A robot's tool axis is driven from the elbow by a shaft through the hollow forearm.

Datum: z = 0 is the wrist centre; z runs toward the elbow.
- At the elbow a gear's hub has an involute spline, module 1, 18 teeth, from z = 921 to 940. The shaft finds it blind as the wrist slides in.
- A mitre gear sits at z = 17.5 to 37.5: bore 15 mm, with a 5 × 5 × 16 key. It must be held axially. A shim at each end, drawn 0.5 mm thick, sets its place and fills the room from z = 17 to 38.
- Ball bearing 6902 (15 mm bore) lies at z = 44 to 51, with a loose spacer between it and the gear.
- Ball bearing 6801 (12 mm bore) lies at z = −62 to −67.
- From z = 51 to 919 the shaft turns inside a 22 mm bore.
- Peak torque 17 N m, up to 2,500 rpm.

Build rate: 50 a year.

Whirling decides the diameter. Between the spline and the 6902 the shaft is free for about 870 mm. At 20 mm its first critical speed is about 3,200 rpm, above the 2,500 it may reach. This leaves 1 mm to the surrounding bore.

The shaft is turned from tempered 42CrMo4 bar, 1,005 mm long, with ground bearing seats. The 18-tooth spline also has a 20 mm tip, so it is hobbed on the bar's own diameter. A 15 mm neck, 12 mm long, lets the hob run out. At 17 N m the neck sees 26 MPa. The spline's end is tapered so that it enters the hub by feel.

A 19 mm shoulder stops the 6902 and touches only its inner ring. From there the diameters step down toward the far end, so everything slides on from one side. A circlip groove holds the mitre gear.

The model, in FreeCAD:

```python
"""Drive shaft. Here z counts from the elbow's axis toward the wrist, whose centre is at z = FOREARM: the brief's z is FOREARM minus this one."""

import math
import FreeCAD as App
import Part
from FreeCAD import Vector

FOREARM = 1016
LEAD_IN = 0.5
BACKLASH = 0.05  # of the module, off each tooth
SLIDE = 0.03
RING_FIT = 0.01


def cos(angle):
    return math.cos(math.radians(angle))


def sin(angle):
    return math.sin(math.radians(angle))


def spun(corners):
    """The solid that corners (r, z) sweep about the z axis."""
    points = [Vector(r, 0, z) for r, z in corners]
    section = Part.Face(Part.makePolygon(points + points[:1]))
    return section.revolve(Vector(0, 0, 0), Vector(0, 0, 1), 360)


def stepped(outer, lead_in=LEAD_IN):
    """Corners (r, z) of a turned piece from its steps (d, z0, z1); square outer edges get a lead-in."""
    corners = [Vector(d / 2, z, 0) for d, *zs in outer for z in zs]
    corners += [Vector(0, corners[-1].y, 0), Vector(0, corners[0].y, 0)]
    out = []
    for before, p, after in zip(corners[-1:] + corners, corners, corners[1:] + corners[:1]):
        a, b = p - before, after - p
        shortest = min(a.Length, b.Length)
        a.normalize()
        b.normalize()
        square = a.cross(b).z > 0.99 and p.x > 0 and shortest > 2.5 * lead_in
        out += [p - a * lead_in, p + b * lead_in] if square else [p]
    return [(round(p.x, 3), round(p.y, 3)) for p in out]


def key_shape(key, d, z):
    """A key in its seat in a shaft of diameter d, its middle at z."""
    width, height, length, depth = key
    x, y, straight = d / 2 - depth, width / 2, (length - width) / 2
    a, b = Vector(x, -y, z - straight), Vector(x, -y, z + straight)
    c, e = Vector(x, y, z + straight), Vector(x, y, z - straight)
    slot = Part.Wire([
        Part.LineSegment(a, b).toShape(),
        Part.Arc(b, Vector(x, 0, z + length / 2), c).toShape(),
        Part.LineSegment(c, e).toShape(),
        Part.Arc(e, Vector(x, 0, z - length / 2), a).toShape(),
    ])
    return Part.Face(slot).extrude(Vector(height, 0, 0))


def flank(module, teeth, backlash):
    """Radius and half angle, in degrees, of an involute tooth at its root, form circle, pitch circle and tip."""
    pitch = module * teeth / 2
    base, root = pitch * cos(20), pitch - 1.25 * module

    def involute(a):
        return math.tan(a) - a

    def half(r):
        return math.degrees((math.pi / 2 - backlash / module) / teeth + involute(math.radians(20)) - involute(math.acos(base / max(r, base))))

    return [(r, half(r)) for r in (root, max(base, root), pitch, pitch + module)]


def spur_teeth(gear, z0, z1):
    """A disc with involute teeth, one of them on the x axis."""
    module, teeth = gear
    root, form, pitch, tip = flank(module, teeth, BACKLASH * module)

    def at(ring, side, k):
        angle = 360 * k / teeth + side * ring[1]
        return Vector(ring[0] * cos(angle), ring[0] * sin(angle), z0)

    edges = []
    for k in range(teeth):
        edges += [
            Part.LineSegment(at(root, -1, k), at(form, -1, k)).toShape(),
            Part.Arc(at(form, -1, k), at(pitch, -1, k), at(tip, -1, k)).toShape(),
            Part.LineSegment(at(tip, -1, k), at(tip, 1, k)).toShape(),
            Part.Arc(at(tip, 1, k), at(pitch, 1, k), at(form, 1, k)).toShape(),
            Part.LineSegment(at(form, 1, k), at(root, 1, k)).toShape(),
            Part.LineSegment(at(root, 1, k), at(root, -1, k + 1)).toShape(),
        ]
    return Part.Face(Part.Wire(edges)).extrude(Vector(0, 0, z1 - z0))


BEARINGS = {6801: (12, 21, 5), 6902: (15, 28, 7)}  # bore, outside, width
CLIP_GROOVE, CLIP_GROOVE_W = 14.3, 1.1  # DIN 471, 15 x 1
KEY_6 = (5, 5, 16, 3)  # DIN 6885 A: width, height, length, depth in shaft
GEAR_5_Z = (88, 102)
GEAR_6_BEARING = GEAR_5_Z[0]
SPLINE_6 = (1, 18)  # module, teeth
SPLINE_LEAD = 2
HOB_ROOM = 12
SPLINE_6_Z = (GEAR_6_BEARING - 10, GEAR_6_BEARING + 8)


def tip_of(gear):
    module, teeth = gear
    return module * (teeth + 2)


def hob_neck(spline, z):
    """The neck behind a shaft's spline, in which the hob runs out."""
    module, teeth = spline
    return module * (teeth - 3), z, z + HOB_ROOM


NECK_6 = hob_neck(SPLINE_6, SPLINE_6_Z[1])
MITRE_BACK = 38
NOSE_BEARING = 62
MITRE_BORE, MITRE_FRONT, SHOULDER_D = BEARINGS[6902][0], 17, 19  # the shoulder bears on a 6902's inner ring only
MITRE_SPACER = (MITRE_BORE + 0.2, SHOULDER_D, 6)
TOE_BEARING = MITRE_BACK + MITRE_SPACER[2]  # where the 6902 begins, from the wrist centre; it carries the mitre's side force and thrust
TOE_SHOULDER = TOE_BEARING + BEARINGS[6902][2]
MITRE_SEAT = [(MITRE_BORE - SLIDE, MITRE_FRONT - 3, MITRE_FRONT - CLIP_GROOVE_W), (CLIP_GROOVE, MITRE_FRONT - CLIP_GROOVE_W, MITRE_FRONT), (MITRE_BORE - SLIDE, MITRE_FRONT, MITRE_BACK)]  # from the wrist centre
DRIVE_SHAFT = [
    (NECK_6[0], sum(SPLINE_6_Z) / 2, NECK_6[2]),  # the neck starts inside the spline
    (tip_of(SPLINE_6), NECK_6[2], FOREARM - TOE_SHOULDER - 4),
    (SHOULDER_D, FOREARM - TOE_SHOULDER - 4, FOREARM - TOE_SHOULDER),
    (MITRE_BORE + RING_FIT, FOREARM - TOE_SHOULDER, FOREARM - MITRE_BACK),
    *[(d, FOREARM - far, FOREARM - near) for d, near, far in MITRE_SEAT[::-1]],
    (14, FOREARM - MITRE_SEAT[0][1], FOREARM + NOSE_BEARING),
    (BEARINGS[6801][0] + RING_FIT, FOREARM + NOSE_BEARING, FOREARM + NOSE_BEARING + 5),
]
DRIVE_SHAFT_KEYS = (FOREARM - MITRE_BACK + 11,)


def splined(spline, z0, z1):
    """Teeth on a shaft's end, with a taper at z0 and a lead-in at z1."""
    r = tip_of(spline) / 2
    blank = spun([
        (0, z0),
        (r - SPLINE_LEAD, z0),
        (r + 1, z0 + SPLINE_LEAD + 1),
        (r + 1, z1 - LEAD_IN - 1),
        (r - LEAD_IN, z1),
        (0, z1),
    ])
    # the blank's seam goes in a gap between teeth
    blank.rotate(Vector(0, 0, 0), Vector(0, 0, 1), 180 / spline[1])
    return spur_teeth(spline, z0, z1).common(blank)


shaft = spun(stepped(DRIVE_SHAFT))
for z in DRIVE_SHAFT_KEYS:
    shaft = shaft.cut(key_shape(KEY_6, MITRE_BORE, z))
shaft = shaft.fuse(splined(SPLINE_6, *SPLINE_6_Z)).removeSplitter()

result = shaft
Part.show(result)
```
